This gear sits on the motor of a robot vacuum's wheel drive and starts a four-stage reduction. All heights are from the motor's mounting face.

Requirements:
- Drive a nylon wheel of 36 teeth, module 0.5, 20 degree pressure angle, profile shift -0.3. Its teeth lie between heights 3.2 and 5.4, and its axis is 12 mm from the motor's.
- Reduce by 3:1.
- Sit on a 2.3 mm steel shaft that ends at height 5.6. Its straight knurl has crests standing 0.1 mm proud.
- Clear the motor's boss, which is 10 mm across and 2.4 high.
- Carry up to 10 mN m, in both directions, at about 4,200 rpm.
- Run quietly in a greased, closed case.
- 200,000 needed a year.

A ratio of 3:1 against 36 teeth means 12 teeth. With so few, a standard tooth would be undercut at the root. A profile shift of +0.3 cures that, since (17 - 12)/17 is 0.29, and it balances the wheel's -0.3, so the centres stay at 12 mm.

The tooth force is 10/3 = 3.3 N. Over the 2.2 mm of shared face, with a form factor of 0.3, that bends the teeth at about 10 MPa, which is easy for acetal. Acetal also runs well against nylon and is quieter than a metal pinion.

The gear spans heights 2.7 to 5.6. That clears the boss by 0.3 mm, overlaps the wheel on both sides and ends flush with the shaft.

The bore is 2.26 mm, a light press, and the knurl cuts into it to carry the torque. About 1.4 mm of plastic remains between bore and tooth root. A 0.2 mm flare at the motor end leads the shaft in.

It is injection moulded, teeth and all, with no finishing.

The model, in build123d:

```python
"""Wheel pinion."""

import math
from build123d import *

DRAFT = 1
STAGES = [(0.5, 12, 36, 3.2, 5.4), (0.5, 13, 39, 5.8, 8.2), (0.6, 14, 36, 8.6, 11.6), (0.8, 12, 32, 12, 16)]
SHIFT = 0.3
BACKLASH = 0.16
PINION_Z = (2.7, 5.6)
WHEEL_MOTOR = (27.7, 38, 10, 2.4, 2.3, PINION_Z[1], 2.5, 8)  # 385 size
CUT = Mode.SUBTRACT
HERE = [(0, 0)]


def on_circle(r, angle):
    return r * math.cos(angle), r * math.sin(angle)


def outline(points, grow=0):
    """A closed outline through (x, y); (x, y, r) rounds that corner, and (through, to) is an arc."""
    edges, last = [], points[0][:2]
    for point in [*points[1:], points[0]]:
        arc = isinstance(point[0], tuple)
        end = point[1] if arc else point[:2]
        if math.dist(last, end) > 1e-6:
            edges.append(Edge.make_three_point_arc(last, point[0], end) if arc else Edge.make_line(last, end))
        last = end
    with BuildSketch() as sketch:
        add(Face(Wire(edges)))
        for x, y, r in (p for p in points if len(p) == 3):
            fillet(sketch.vertices().sort_by_distance((x, y))[0], r)
        if grow:
            offset(amount=grow, kind=Kind.INTERSECTION)
    return sketch.sketch


def teeth(module, count, shift):
    """Involute teeth of 20 degrees. A pinion (plus shift) has a tooth toward +x, a wheel a gap toward -x."""
    pressure = math.radians(20)
    pitch = module * count / 2
    base, tip, root = pitch * math.cos(pressure), pitch + module * (1 + shift), pitch - module * (1.25 - shift)
    start = max(base, root)

    def half(r):
        roll = math.acos(base / r)
        return (math.pi / 2 + 2 * shift * math.tan(pressure) - BACKLASH / 2) / count + math.tan(pressure) - pressure - math.tan(roll) + roll

    points, middle = [], (start + tip) / 2
    for k in range(count):
        a = 2 * math.pi * k / count + (0 if shift > 0 else math.pi + math.pi / count)
        points += [on_circle(root, a - half(start)), on_circle(start, a - half(start)), (on_circle(middle, a - half(middle)), on_circle(tip, a - half(tip))),
                   on_circle(tip, a + half(tip)), (on_circle(middle, a + half(middle)), on_circle(start, a + half(start))), on_circle(root, a + half(start))]
    return outline(points)


def pattern(solids, mode, at, twin):
    """The solids at each place, and with twin their mirror images across the YZ plane too."""
    copies = [solid.moved(p if isinstance(p, Location) else Pos(*p)) for p in at for solid in solids]
    add(copies + [c.mirror(Plane.YZ) for c in copies if twin], mode=mode)


def prism(sketches, z0, z1, draft=DRAFT, mode=Mode.ADD, at=HERE, plane=Plane.XY, twin=False):
    """Extrudes sketches from z0 to z1, narrowing by the draft on the way."""
    way, solids = (0, 0, math.copysign(1, z1 - z0)), []
    for sketch in sketches if isinstance(sketches, list) else [sketches]:
        for solid in extrude(sketch, abs(z1 - z0), dir=way, mode=Mode.PRIVATE).solids():
            if draft:
                solid = solid.draft([f for f in solid.faces() if abs(f.normal_at().Z) < 0.5], Plane((0, 0, 0), z_dir=way), draft)
            solids.append(solid.moved(plane.location * Pos(0, 0, z0)))
    pattern(solids, mode, at, twin)


def turned(profile, mode=Mode.ADD, at=HERE, between=None, twin=False):
    """Revolves a profile of (r, z) about z: all round, or between two angles clockwise from +y."""
    first, last = between or (-90, 270)
    solid = revolve(Plane.XZ * outline(profile), Axis.Z, last - first, mode=Mode.PRIVATE).solid()
    pattern([solid.moved(Rot(0, 0, 90 - last))], mode, at, twin)


def rod(d, z0, z1, mode=Mode.ADD, at=HERE, draft=0, tip=0, mouth=0):
    """A round pin or hole from z0 to z1; tip chamfers its end, mouth flares its start."""
    way, r0 = math.copysign(1, z1 - z0), d / 2
    r1 = r0 - abs(z1 - z0) * math.tan(math.radians(draft))
    turned([(0, z0), (r0 + mouth, z0), (r0, z0 + way * mouth), (r1, z1 - way * tip), (r1 - tip, z1), (0, z1)], mode, at)


motor = WHEEL_MOTOR

module, count = STAGES[0][:2]
with BuildPart() as gear:
    prism(teeth(module, count, SHIFT), *PINION_Z, 0)
    rod(motor[4] - 0.04, *PINION_Z, CUT, mouth=0.2)

result = gear.part
```
